A machine bed of two parallel box beams stands on levelling feet. This piece joins the beams from below and passes their load to one pair of feet.

- Datum: the bed's centre line. The beams are 100 mm wide, centred 95 mm to each side, and rest on the piece's top.
- Upright steel plates, 12 mm thick and 197 mm high, are welded between the beams every 900 mm and keep them from rolling.
- The two feet have upright M24 studs, 230 mm to each side of the centre line. Each stud is turned to level the bed and then locked.
- Worst load: 12.4 kN from the beams, shared by both feet.
- The bed carries a precision slide, so the feet must not let it sag by more than 0.05 mm.
- Sheet skins leave 576 mm of width.
- Workshop floor, metal dust.
- 60 a year.

The feet stand outside the beams, and the upright plates keep the beams from rolling, so the piece works as two short cantilevers. From the beam's outer side at 145 mm to the stud at 230 is 85 mm, and each foot pushes up with 6.2 kN: 527 N m. A plate 170 wide and 30 thick has a section modulus of 25,500 mm³, so the stress is 21 MPa and the end bends by about 0.016 mm. Stiffness sets the thickness, not strength.

Mild steel S235 welds straight to the beams. The plate is laser-cut, and the two holes are drilled and tapped M24 right through. Thirty millimetres of thread is 1.25 diameters, so no welded nut is needed. The length of 560 mm leaves 50 mm from stud to edge and clears the skins. The corners are rounded to 5 mm.

CAD program (build123d, mm):

```python
"""Middle sole."""

from types import SimpleNamespace as Sizes
from build123d import *

def grid(us, vs):
    return [(u, v) for u in us for v in vs]


def both(*sizes):
    return [side * size for size in sizes for side in (-1, 1)]


FOOT = Sizes(d=118, sole_d=104, high=32, y=230, stud=24)
SOLE = Sizes(z=50, t=30, half=280, end=560, middle=170, feet=375)
ADD, CUT = Mode.ADD, Mode.SUBTRACT
CENTRE = [(0, 0)]
ON_Z = Plane.XY


def outline(points):
    """A polygon; a third number rounds that corner."""
    with BuildSketch(mode=Mode.PRIVATE) as s:
        corners = [tuple(p[:2]) for p in points]
        area = sum(a[0] * b[1] - a[1] * b[0] for a, b in zip(corners, corners[1:] + corners[:1]))
        Polygon(*(corners if area > 0 else corners[::-1]), align=None)
        for u, v, radius in (p for p in points if len(p) == 3 and p[2]):
            fillet(s.vertices().sort_by_distance((u, v, 0))[0], radius)
    return s.sketch


def rect(u0, u1, v0, v1, r=0):
    return outline([(u0, v0, r), (u1, v0, r), (u1, v1, r), (u0, v1, r)])


def centred(w, h, r=0, at=(0, 0)):
    return rect(at[0] - w / 2, at[0] + w / 2, at[1] - h / 2, at[1] + h / 2, r)


def circles(d, at=CENTRE):
    with BuildSketch(mode=Mode.PRIVATE) as s:
        with Locations(*at):
            Circle(d / 2)
    return s.sketch


def pad(sketch, z0, z1, on=ON_Z, mode=ADD):
    extrude(on.offset(min(z0, z1)) * sketch, abs(z1 - z0), dir=on.z_dir, mode=mode)


def pocket(sketch, z0, z1, on=ON_Z):
    pad(sketch, z0, z1, on, CUT)


def bore(d, z0, z1, at=CENTRE, on=ON_Z):
    pocket(circles(d, at), z0, z1, on)


length = SOLE.middle
feet = [0]

with BuildPart() as p:
    pad(centred(length, 2 * SOLE.half, 5), 0, SOLE.t)
    bore(FOOT.stud, 0, SOLE.t, grid(feet, both(FOOT.y)))

result = p.part
```
